In a drone's motor the magnets turn round a fixed winding, and this part joins the magnet ring to the shaft and to the propeller's hub while it lets cooling air out at the top. Taking the hub's seat as datum and measuring down, the magnet ring, 79.5 mm outside and 25 mm long, starts at 9.5 mm; the winding, 72 mm across, reaches up to 7 mm; and the motor's fixed base, 81 mm across, lies at 39.5 mm. The shaft has a 13.03 mm press seat under a 16 mm head that rests on the datum face, and the hub is held by four M3 screws on a 25 mm circle. It runs at up to 5,000 rpm with 116 N of lift and 3.7 N m, outdoors in the wet; the yearly need is 1,200.

Magnets that run out of true would shake the craft, so this is a turned part in 6061-T6, with magnet seat and shaft seat bored in one chucking.

The magnet seat is 79.6 mm, which leaves a bond gap and a wall of 1.2 mm in an 82 mm bell. A ledge 1.5 mm wide stops the ring at its height. The ceiling clears the winding by 1.5 mm, and the rim clears the base by the same.

The roof is 3 mm thick, with a 34 mm pad in the middle that raises it to 5.5 mm. This gives the shaft its press length and the hub's screws their thread. The shaft's head lies on the pad, so the lift doesn't hang on the press fit.

Eight 14 mm vents on a 28 mm radius let the air out and leave spokes of 7.4 mm to carry the torque and the magnet ring; the lift goes from the pad into the shaft's head and doesn't cross them.

The model, in build123d:

```python
"""Rotor bell. z runs up the shaft's axis; the hub's seat, the brief's datum, lies at z = 48.5."""

import math
from build123d import *

LEAD_IN = 0.5
STATOR_SEAT = (30, 14)
STACK = 25
BELL_D, BELL_BORE, BELL_BOTTOM, BELL_CEILING, BELL_TOP, PAD_D, PAD_TOP = 82, 79.6, 10.5, 43, 46, 34, 48.5
BELL_VENTS, BELL_VENT_D, BELL_VENT_R, HUB_PCD = 8, 14, 28, 25
SHAFT_SEAT = 13


def circle_points(radius, count, start=0):
    return [(radius * math.cos(math.radians(start + k * 360 / count)), radius * math.sin(math.radians(start + k * 360 / count)))
            for k in range(count)]


def turned(profile):
    """A solid of revolution about z, from (radius, z) points."""
    with BuildPart() as part:
        with BuildSketch(Plane.XZ):
            Polygon(*profile, align=None)
        revolve(axis=Axis.Z)
    return part.part


def rod(d, start, end):
    start, end = Vector(start), Vector(end)
    return Solid.make_cylinder(d / 2, (end - start).length, Plane(start, z_dir=end - start))


def drills(d, points, z0, z1):
    return [rod(d, (x, y, z0), (x, y, z1)) for x, y in points]


HUB_POINTS = circle_points(HUB_PCD / 2, 4, 45)


def rotor_bell_profile():
    r, bore, seat, c = BELL_D / 2, BELL_BORE / 2, SHAFT_SEAT / 2, LEAD_IN
    return [(bore + 0.3, BELL_BOTTOM), (r, BELL_BOTTOM), (r, BELL_TOP - 1.5), (r - 1.5, BELL_TOP), (PAD_D / 2, BELL_TOP),
            (PAD_D / 2, PAD_TOP), (seat + c, PAD_TOP), (seat, PAD_TOP - c),
            (seat, BELL_CEILING), (bore - 1.5, BELL_CEILING), (bore - 1.5, STATOR_SEAT[1] + STACK),
            (bore, STATOR_SEAT[1] + STACK), (bore, BELL_BOTTOM + 0.3)]


VENT_POINTS = circle_points(BELL_VENT_R, BELL_VENTS, 180 / BELL_VENTS)

with BuildPart() as bell:
    add(turned(rotor_bell_profile()))
    add(drills(BELL_VENT_D, VENT_POINTS, BELL_CEILING, BELL_TOP) + drills(3, HUB_POINTS, BELL_CEILING, PAD_TOP), mode=Mode.SUBTRACT)

result = bell.part
```
